The lift-out bin of a robot vacuum must hold at least 250 ml and show how full it is; 30,000 a year. In mm from the well's front wall (x), the inlet's middle (y, right) and the well's floor (z), the well is 63.9 long and runs from y −94.7 to 57.2, 14 high; the deck opening above is about 67 × 155, with bays at its ends for the hinge and the catch, and a slot 4 wide runs down through its front edge and the well's at y −70. Dirty air enters in front at y ±30, z 12 to 25. Clean air leaves on the right at x 10 to 54, z 6 to 27; soft seals press on both faces. A filter lies 1 above z 38, with a window at y 46 to 54 where the clean air comes back down; a foam gasket 1.5 thick, glued to the bin's rim and divider, is pressed to 1 and seals that gap. The hinged lid turns about y 61.7, z 38 on 3 mm pins and hooks under a catch on the left at z 34. A Hall switch behind the rear left corner must sense the box. It must go in one way only, and carries 0.2 kg.

Clear ABS shows the dirt, and one deep core forms the whole bin, with slides for the two ports and the hinge's holes. Walls are 2 mm with 0.6° of draft.

A divider makes two chambers. The dirty one is about 60 × 135.5 × 36 mm, which with the gap under the filter gives 300 ml. Behind the divider a 10 mm wide shaft leads the clean air down to its port.

The foot is 63.3 × 151.3 mm, so it has 0.6 mm of play in the well, and a 1.4 mm chamfer leads it past the seals. The top 5.5 mm step out by 1 mm to carry the rim.

A rib on the front wall, off the middle, lets the box in one way round only. A pocket in the floor's rear left corner takes a 6 × 4 mm magnet for the Hall switch. Two knuckles grip the hinge pins, and a lug with a 0.8 mm catch holds the lid's latch.

CAD program (FreeCAD, mm):

```python
"""Dust box. It holds 300 ml under the filter; behind a divider the clean air comes down to the port. The chamfer at its foot leads it past the two seals.

Drawn in its place in the robot: the well's front wall is at x 27.8 and its floor at z 23; y is the brief's.
"""

import math
import FreeCAD as App
import Part
from FreeCAD import Vector

DRAFT, TALL_DRAFT = 1.0, 0.6
CORNER_R = 1
SIDES = (-1, 1)  # front, rear
MAGNET_D = 6
BED_Z = 23
MOUTH_Y = 30
MOUTH_Z = (35, 48)
BOX_X = (27, 93)
BOX_Y = (-96, 58)
BOX_BAND_Z = 55.5
BOX_RIM_Z = 61
BOX_WALL = 2
BOX_DIVIDER_Y, BOX_CHAMFER, BOX_KEY_X, BOX_KEY_Y, BOX_KEY_W = 44, 1.4, 24.5, -70, 2.6
BOX_LATCH_SLOT = 9
BOX_LATCH_GAP = 2
BOX_CATCH_Z = 57
BOX_CATCH = 0.8
BOX_HINGE = (61.7, BOX_RIM_Z)
KNUCKLE_R = 3.2
KNUCKLE_W = 6
KNUCKLE_REACH = 22
BOX_PIN_D = 3
BOX_MAGNET_AT = (86, -89)
BOX_MAGNET_T = 4
PORT_X = (38, 82)
PORT_Z = (29, 50)


def toward(start, length, angle):
    """The point that lies length from start, at an angle from +y in the side view."""
    return start + Vector(0, length * math.cos(math.radians(angle)), length * math.sin(math.radians(angle)))


def rect(x0, x1, y0, y1, z, r=0):
    if not r:
        return Part.makePolygon([Vector(x0, y0, z), Vector(x1, y0, z), Vector(x1, y1, z), Vector(x0, y1, z), Vector(x0, y0, z)])
    up = Vector(0, 0, 1)
    return Part.Wire([
        Part.makeLine(Vector(x0 + r, y0, z), Vector(x1 - r, y0, z)),
        Part.makeCircle(r, Vector(x1 - r, y0 + r, z), up, 270, 360),
        Part.makeLine(Vector(x1, y0 + r, z), Vector(x1, y1 - r, z)),
        Part.makeCircle(r, Vector(x1 - r, y1 - r, z), up, 0, 90),
        Part.makeLine(Vector(x1 - r, y1, z), Vector(x0 + r, y1, z)),
        Part.makeCircle(r, Vector(x0 + r, y1 - r, z), up, 90, 180),
        Part.makeLine(Vector(x0, y1 - r, z), Vector(x0, y0 + r, z)),
        Part.makeCircle(r, Vector(x0 + r, y0 + r, z), up, 180, 270),
    ])


def prism(x0, x1, y0, y1, z0, z1, draft, r=0):
    """The rectangle, true at z0, drawn to z1 and narrowing by the draft angle."""
    d = abs(z1 - z0) * math.tan(math.radians(draft))
    return Part.makeLoft([rect(x0, x1, y0, y1, z0, r), rect(x0 + d, x1 - d, y0 + d, y1 - d, z1, r - d if r else 0)], True, True)


def post(d, centre, z0, z1, draft):
    """A round prism, true at z0 and narrowing upward."""
    h = z1 - z0
    return Part.makeCone(d / 2, d / 2 - h * math.tan(math.radians(draft)), h, Vector(centre[0], centre[1], z0))


def box_prism(grow, z0, z1):
    return prism(BOX_X[0] - grow, BOX_X[1] + grow, BOX_Y[0] - grow, BOX_Y[1] + grow, z0, z1, TALL_DRAFT, 6 + grow)


BOX_MIDDLE = sum(BOX_X) / 2
BOX_INSIDE = 0.1 - 1 - BOX_WALL  # from the outline, at the rim
BOX_LATCH_Y = BOX_Y[0] - BOX_LATCH_GAP


def box_room():
    """The two chambers, on either side of the divider."""
    floor_z = BED_Z + BOX_WALL
    room = box_prism(BOX_INSIDE, BOX_RIM_Z, floor_z)
    room = room.cut(prism(0, 120, BOX_DIVIDER_Y - 1.2, BOX_DIVIDER_Y + 1.2, floor_z, BOX_RIM_Z, TALL_DRAFT))
    chambers = []
    for chamber in room.Solids:
        # the floor's edges and the upright corners at the divider
        sharp = []
        for e in chamber.Edges:
            c = e.CenterOfMass
            if c.z < floor_z + 0.1 or (abs(c.y - BOX_DIVIDER_Y) < 1.3 and c.z < BOX_RIM_Z - 1):
                sharp.append(e)
        chambers.append(chamber.makeFillet(CORNER_R, sharp))
    return chambers


def mouth():
    box = Part.makeBox(BOX_MIDDLE - BOX_X[0], 2 * MOUTH_Y, MOUTH_Z[1] - MOUTH_Z[0], Vector(BOX_X[0], -MOUTH_Y, MOUTH_Z[0]))
    return box.makeFillet(4, [e for e in box.Edges if e.BoundBox.XLength > 1 and e.BoundBox.YLength < 1 and e.BoundBox.ZLength < 1])


def port():
    """Where the clean air leaves the box."""
    y0 = BOX_DIVIDER_Y + 4
    box = Part.makeBox(PORT_X[1] - PORT_X[0], BOX_Y[1] - y0, PORT_Z[1] - PORT_Z[0], Vector(PORT_X[0], y0, PORT_Z[0]))
    return box.makeFillet(2, [e for e in box.Edges if e.BoundBox.YLength > 1 and e.BoundBox.XLength < 1 and e.BoundBox.ZLength < 1])


def knuckles(side_view, reach, bore):
    """Two knuckles, whose outer faces lie reach from the middle."""
    bar = side_view.extrude(Vector(120, 0, 0))
    bar = bar.cut(Part.makeCylinder(bore / 2, 140, Vector(-10, *BOX_HINGE), Vector(1, 0, 0)))
    pair = []
    for s in SIDES:
        x0, x1 = sorted((BOX_MIDDLE + s * reach, BOX_MIDDLE + s * (reach - KNUCKLE_W)))
        plan = prism(x0, x1, 0, 80, BOX_RIM_Z, 50, TALL_DRAFT).fuse(prism(x0, x1, 0, 80, BOX_RIM_Z, 75, TALL_DRAFT))
        pair.append(bar.common(plan.removeSplitter()))
    return pair


body = box_prism(-1, BOX_BAND_Z, BED_Z)
body = body.makeChamfer(BOX_CHAMFER, [e for e in body.Edges if e.CenterOfMass.z < BED_Z + 0.1])
body = body.fuse(box_prism(0, BOX_RIM_Z, BOX_BAND_Z)).removeSplitter()

key = prism(BOX_KEY_X, BOX_X[0] + 3.3, BOX_KEY_Y - BOX_KEY_W / 2, BOX_KEY_Y + BOX_KEY_W / 2, BOX_RIM_Z, BED_Z + BOX_CHAMFER + 0.6, TALL_DRAFT)
body = body.fuse(key).removeSplitter()

tip = BOX_LATCH_Y - 0.25 - BOX_CATCH
lug = Part.Face(Part.makePolygon([
    Vector(0, BOX_Y[0] + 1, BOX_CATCH_Z),
    Vector(0, tip, BOX_CATCH_Z),
    Vector(0, tip, BOX_CATCH_Z + 0.6),
    Vector(0, BOX_LATCH_Y + 0.4, BOX_RIM_Z),
    Vector(0, BOX_Y[0] + 1, BOX_RIM_Z),
    Vector(0, BOX_Y[0] + 1, BOX_CATCH_Z),
])).extrude(Vector(100, 0, 0))
lug = lug.common(prism(BOX_MIDDLE - BOX_LATCH_SLOT / 2 + 1, BOX_MIDDLE + BOX_LATCH_SLOT / 2 - 1, -120, 0, BOX_CATCH_Z, BOX_RIM_Z, DRAFT))
body = body.fuse(lug).removeSplitter()

# The web's underside runs toward a point on the knuckle's round and meets the round just before it.
hinge = Vector(0, *BOX_HINGE)
heel = Vector(0, BOX_Y[1], BOX_BAND_Z)
aim = toward(hinge, KNUCKLE_R, -60)
along = (aim - heel).normalize()
meet = aim + along * (2 * (hinge - aim).dot(along))
back = toward(hinge, KNUCKLE_R, 180)
web = Part.makePolygon([back, Vector(0, BOX_Y[1] - 1, BOX_RIM_Z), Vector(0, BOX_Y[1] - 1, BOX_BAND_Z), heel, meet])
side_view = Part.Face(Part.Wire(web.Edges + [Part.Arc(meet, toward(hinge, KNUCKLE_R, 60), back).toShape()]))
for knuckle in knuckles(side_view, KNUCKLE_REACH, BOX_PIN_D):
    body = body.fuse(knuckle).removeSplitter()

for chamber in box_room():
    body = body.cut(chamber)

body = body.fuse(post(MAGNET_D + 3.4, BOX_MAGNET_AT, BED_Z + BOX_WALL, BED_Z + BOX_MAGNET_T + 1.8, TALL_DRAFT)).removeSplitter()
body = body.cut(post(MAGNET_D + 0.2, BOX_MAGNET_AT, BED_Z, BED_Z + BOX_MAGNET_T + 0.2, TALL_DRAFT))
body = body.cut(mouth())
body = body.cut(port())

result = body.removeSplitter()
Part.show(result)
```
